Between a patrol robot's barrel-shaped deck and the column above it, this trim piece closes the joint and rings the lidar; the deck's radius about the drive axle is 590 mm in the middle and 561 at 234 mm to each side, and it ends 211 mm ahead of the axle. The column's shell, 272 mm wide with 115 mm rear corners, ends 589 mm above the axle and reaches from 144 mm behind it to 21.5 mm ahead. A wedge of 1.5 mm sheet, which ends at the same height, closes its front: it stands 71 mm ahead of the axle over its middle 80 mm, and runs back to 23.5 mm ahead at 134 mm to each side. The mast comes up through a deck opening of 200 × 176 mm centred 26 mm behind the axle. The lidar is 109 mm across, stands 130 mm ahead of the axle in a 112 mm opening and looks out from 582 mm upward, so nothing ahead of it or beside it may rise above 585 mm; 150 pieces a year stand in sun and rain and carry no load.

The underside must follow a double curve while the top is flat, with two openings and a ring in between. Moulding in ASA gives all of this in one visible piece; a print would have to be filled and smoothed by hand before paint.

Under the column it is a hollow rim with 3 mm walls, flush with the column's sides to within 0.3 mm. It stands about 9 mm high at the sides and 17 mm at the back, because the deck falls away. Farther forward it becomes a skin about 4 mm thick that hugs the deck. Between the two, the flat top runs on to a step just ahead of the wedge, and at each side the hollow follows it to 3 mm behind that step. If the hollow stopped with the column's shell, 21 mm ahead of the axle, a solid lump nearly 9 mm thick would be left at each side, and would sink on the visible face.

The lidar's ring ends 583 mm above the axle, below the limit, and leaves just over 1 mm round the lidar.

The mould opens upward. Outer walls lean by 1 degree, and faces where its halves shut on each other lean by 4. The plastic enters on the flange that the column hides. The whole underside is offset by 0.15 mm for adhesive.

CAD program (CadQuery, mm):

```python
"""Plinth."""

import math
import cadquery as cq

Z = cq.Vector(0, 0, 1)
FAR = 900  # beyond every piece
GLUE = 0.15  # the film between a formed shell and what is bonded to it
MOULD_WALL, MOULD_DRAFT = 3, 1
MOULD_FILLET, SHUT_OFF = MOULD_WALL / 2, 4  # inside corners, and the lean of faces on which a mould's halves shut
AXLE_Z = 175
DOME_R, CREASE_X, CREASE_R, STRIP_R = 590, 234, 561, 548
DOME_LINE = [(-320, 0), (-320, STRIP_R), (-243, STRIP_R), (-CREASE_X, CREASE_R), (0, 2 * DOME_R - CREASE_R),
             (CREASE_X, CREASE_R), (243, STRIP_R), (320, STRIP_R), (320, 0)]
MIDDLE_POST = 75
COLUMN_Y, COLUMN_HALF, COLUMN_FLAT, SPLIT_Y = 8, 136, 21, -22
PLINTH_Z, PLINTH_RISE, PLINTH_FRONT, COLLAR_D, COLLAR_Z = 764, 4.2, -204, 132, 758
OPENING, OPENING_Y, OPENING_R = (200, 176), 26, 40  # the mast's way through deck and plinth
LIDAR_Y = -130
LIDAR_D = 109
MAST = (80, 60)
MAST_Y = 35
WEDGE_T = 1.5
WEDGE_Y = MAST_Y - MAST[1] / 2 - MIDDLE_POST
WEDGE_LINE = [(-134, SPLIT_Y - 1.5), (-40, WEDGE_Y - WEDGE_T / 2), (40, WEDGE_Y - WEDGE_T / 2), (134, SPLIT_Y - 1.5)]


def turn(outside):
    """Revolves about the lidar's axis what lies within a line of (diameter, z)."""
    line = [(0, outside[0][1]), *[(d / 2, z) for d, z in outside], (0, outside[-1][1])]
    return cq.Workplane("YZ", origin=(0, LIDAR_Y, 0)).polyline(line).close().revolve(360, (0, 0, 0), (0, 1, 0))


def shifted(line, by):
    """An open line of (x, y), moved to its right."""
    points, out = [cq.Vector(x, y) for x, y in line], []
    runs = [(b - a).normalized() for a, b in zip(points, points[1:])]
    for point, a, b in zip(points, [runs[0], *runs], [*runs, runs[-1]]):
        moved = point + (a + b).cross(Z) * (by / (1 + a.dot(b)))
        out.append((moved.x, moved.y))
    return out


def dome(inset=0):
    """The solid that the dome's line sweeps about x, made smaller all over by inset."""
    line = shifted(DOME_LINE, inset)
    return (
        cq.Workplane("XY")
        .polyline(line[:4])
        .bezier(line[4:6], includeCurrent=True)  # the middle point only pulls a smooth curve toward it
        .polyline(line[6:], includeCurrent=True)
        .close()
        .revolve(360, (0, 0, 0), (1, 0, 0))
    )


PLINTH_FOOT = STRIP_R - 4
PLINTH_STEP = [(x * 1.03, y - 2.5) for x, y in WEDGE_LINE[::-1]]  # the flat top ends here, just ahead of the wedge


def plinth_block(inset=0, below=0):
    """About the axle, like the deck that it lies on."""
    half, rear, front = COLUMN_HALF + 0.5 - inset, COLUMN_Y + COLUMN_HALF + 0.5 - inset, PLINTH_FRONT + inset
    plan = (
        cq.Sketch()
        .polygon([(-half, front), (half, front), (half, rear), (-half, rear), (-half, front)])
        .vertices("<Y")
        .fillet(half - 1)
        .reset()
        .vertices(">Y")
        .fillet(half - COLUMN_FLAT)
        .reset()
    )
    return (
        cq.Workplane("XY", origin=(0, 0, PLINTH_FOOT - below))
        .placeSketch(plan)
        .extrude(PLINTH_Z - AXLE_Z - PLINTH_FOOT + below - inset, taper=MOULD_DRAFT)
    )


def plinth_apron():
    """What is taken off ahead of the wedge, where the plinth follows the dome."""
    step, top = PLINTH_STEP, DOME_R + 2 * PLINTH_RISE
    depth = top - PLINTH_FOOT + 5
    plan = [(step[0][0], PLINTH_FRONT - 5), *step, (step[-1][0], PLINTH_FRONT - 5)]
    apron = (
        cq.Workplane("XY", origin=(0, 0, top))
        .polyline(plan)
        .close()
        .workplane(offset=-depth)
        .polyline(shifted(plan, -depth * math.tan(math.radians(MOULD_DRAFT))))
        .close()
        .loft(ruled=True)
        .cut(dome(-PLINTH_RISE))
    )
    return (
        apron.edges()
        .filter(lambda e: e.BoundingBox().ymin > LIDAR_Y and e.BoundingBox().zmax < top - 1)
        .fillet(MOULD_FILLET)
    )


def plinth_body():
    collar = turn([(COLLAR_D + 2, STRIP_R), (COLLAR_D, COLLAR_Z - AXLE_Z - 2), (COLLAR_D - 4, COLLAR_Z - AXLE_Z)])
    return (
        plinth_block()
        .cut(plinth_apron())
        .union(collar)
        .edges(cq.selectors.NearestToPointSelector((0, LIDAR_Y - COLLAR_D / 4, STRIP_R + 20)))  # the collar's foot
        .fillet(MOULD_FILLET)
    )


def plinth_sole(land=9):
    """The deck under the plinth."""
    length = COLUMN_Y + COLUMN_HALF - PLINTH_FRONT + 2 * land
    return (
        cq.Workplane("XY", origin=(0, PLINTH_FRONT - land + length / 2, PLINTH_FOOT - 2))
        .rect(2 * (COLUMN_HALF + land), length)
        .extrude(DOME_R - PLINTH_FOOT + 4, taper=SHUT_OFF)
        .intersect(dome(-GLUE))
    )


def plinth_room():
    # clear of the lidar's ring; the mast's way is open here
    ahead = cq.Workplane("XY", origin=(0, LIDAR_Y + 75 - FAR / 2, 0)).box(FAR, FAR, FAR, centered=(True, True, False))
    room = plinth_block(MOULD_WALL, 1).cut(ahead)
    wall = [cq.Vector(x, y, PLINTH_Z - AXLE_Z) for x, y in shifted(PLINTH_STEP, MOULD_WALL)]
    for a, b in (wall[:2], wall[2:]):  # at each side it ends a wall's thickness behind the step, so that no thick lump sinks
        forward = Z.cross(b - a).normalized() + Z * math.tan(math.radians(MOULD_DRAFT))
        room = room.cut(cq.Workplane(cq.Plane(a, b - a, forward)).box(FAR, FAR, FAR, centered=(True, True, False)))
    ring = turn([(COLLAR_D - 4, STRIP_R), (COLLAR_D - 6, COLLAR_Z - AXLE_Z - MOULD_WALL)])
    room = room.faces(">Z").edges().fillet(MOULD_FILLET)
    ring = ring.faces(">Z").edges().fillet(MOULD_FILLET)
    return plinth_sole().union(room).union(ring)


def plinth_openings(grow=0.5):
    mast_way = cq.Sketch().rect(*(side + 2 * grow for side in OPENING)).vertices().fillet(OPENING_R + grow).reset()
    openings = (
        cq.Workplane("XY", origin=(0, OPENING_Y, DOME_R + 1))
        .placeSketch(mast_way)
        .extrude(-20, taper=SHUT_OFF)
    )
    lidar_way = (
        cq.Workplane("XY", origin=(0, LIDAR_Y, DOME_R + 1))
        .circle(LIDAR_D / 2 + 1.5 + grow)
        .extrude(-20, taper=SHUT_OFF)
    )
    return openings.union(lidar_way)


result = plinth_body().cut(plinth_room()).cut(plinth_openings())
```
